Two inductive switches must report the bottom and top of a robot's lift stroke. They watch a steel collar, 36 across, on the lower end of a sliding guide post. I need what holds them.

Datum: the post's axis and the underside of the bridge it slides through. The switches are M8 x 1, 45 long, with nuts 13 across flats, and sense up to 2 mm. They point level at the post, 16 and 76 below the bridge, with their faces 19.5 from its axis. The bridge offers two M5 threads, 24 apart, on a line 53 from the axis. The post's bush has a flange of radius 31 reaching 7 below the bridge; stay clear of it. The gap must be adjustable. One per robot, 300 a year.

Both switches point the same way from one upright wall, so an angle bent once from 3 mm S235 is enough. It is laser-cut and zinc plated.

The foot is 28 long and lies under the bridge, turned away from the post, with two 5.5 holes on the given threads. The upright's near face then stands 34 from the post's axis and clears the bush's flange by 3.

The upright is 86 long, which leaves 10 beyond the lower switch. Its two 8.5 holes lie 16 and 76 from the foot's seat. The upper switch's nut stays clear of the bend, whose inside radius is 3. A nut on each side of the sheet lets each switch be set to its 1.5 mm gap. At 40 wide the sheet is stiff enough for two light switches, with room for a spanner.

The model, in build123d:

```python
"""Switch bracket, drawn upside down: the foot's seat is on z = 0, z points down from the bridge, and the post's axis is at x = 34, y = 0."""

import math
from build123d import *

CLEAR = {3: 3.4, 4: 4.5, 5: 5.5, 6: 6.6, 8: 9, 10: 11}  # clearance holes
FACING = 1  # what is milled off rolled plate where a flange bears on it


def polar(r, angle, centre=(0, 0)):
    return centre[0] + r * math.cos(math.radians(angle)), centre[1] + r * math.sin(math.radians(angle))


def ring(r, count, start=0, centre=(0, 0)):
    return [polar(r, start + 360 * k / count, centre) for k in range(count)]


def pair(length, centre=(0, 0), angle=0):
    return ring(length / 2, 2, angle, centre)


STROKE = 60
BRIDGE_Z = 148
SEAT_Z = BRIDGE_Z + FACING
GUIDES = [(100, -160), (100, 160)]
LINEAR_FLANGE_T = 8
STOP_RING_T = 3
LINEAR_Z = SEAT_Z - LINEAR_FLANGE_T
GUIDE_END_Z = LINEAR_Z - STROKE - STOP_RING_T
SWITCH_Y = 126
SWITCH_Z = GUIDE_END_Z - 6
SWITCH_HOLE = 8.5
SWITCH_BRACKET_HOLES = pair(24, (GUIDES[1][0], SWITCH_Y - 19))
SHEET_T, BEND_R = 3, 3


def outline(corners):
    """A closed outline through corners (u, v) or (u, v, radius)."""
    clockwise = sum(a[0] * b[1] - b[0] * a[1] for a, b in zip(corners, [*corners[1:], corners[0]])) < 0
    with BuildSketch(mode=Mode.PRIVATE) as shape:
        Polygon(*[c[:2] for c in corners[::-1 if clockwise else 1]], align=None)
        for u, v, r in (c for c in corners if len(c) > 2):
            fillet(shape.vertices().sort_by_distance((u, v, 0))[0], r)
    return shape.face()


def angle_section(foot, height):
    """A bracket's section: the upright's outer face on u = 0, the foot toward -u."""
    return outline([(-foot, 0), (0, 0, BEND_R + SHEET_T), (0, height), (-SHEET_T, height), (-SHEET_T, SHEET_T, BEND_R), (-foot, SHEET_T)])


SWITCH_BRACKET = (28, BRIDGE_Z - SWITCH_Z + 10, 40)  # foot, height, width
SWITCH_DROPS = (BRIDGE_Z - SWITCH_Z, BRIDGE_Z - SWITCH_Z - STROKE)

foot, height, width = SWITCH_BRACKET
with BuildPart() as bracket:
    with BuildSketch(Plane.XZ):
        add(angle_section(foot, height))
    extrude(amount=width / 2, both=True)
    with Locations(*[(y - SWITCH_Y, x - GUIDES[1][0]) for x, y in SWITCH_BRACKET_HOLES]):
        Hole(CLEAR[5] / 2)
    with Locations(*[Plane.YZ * Pos(0, z) for z in SWITCH_DROPS]):
        Hole(SWITCH_HOLE / 2, 2 * SHEET_T)

result = bracket.part
```
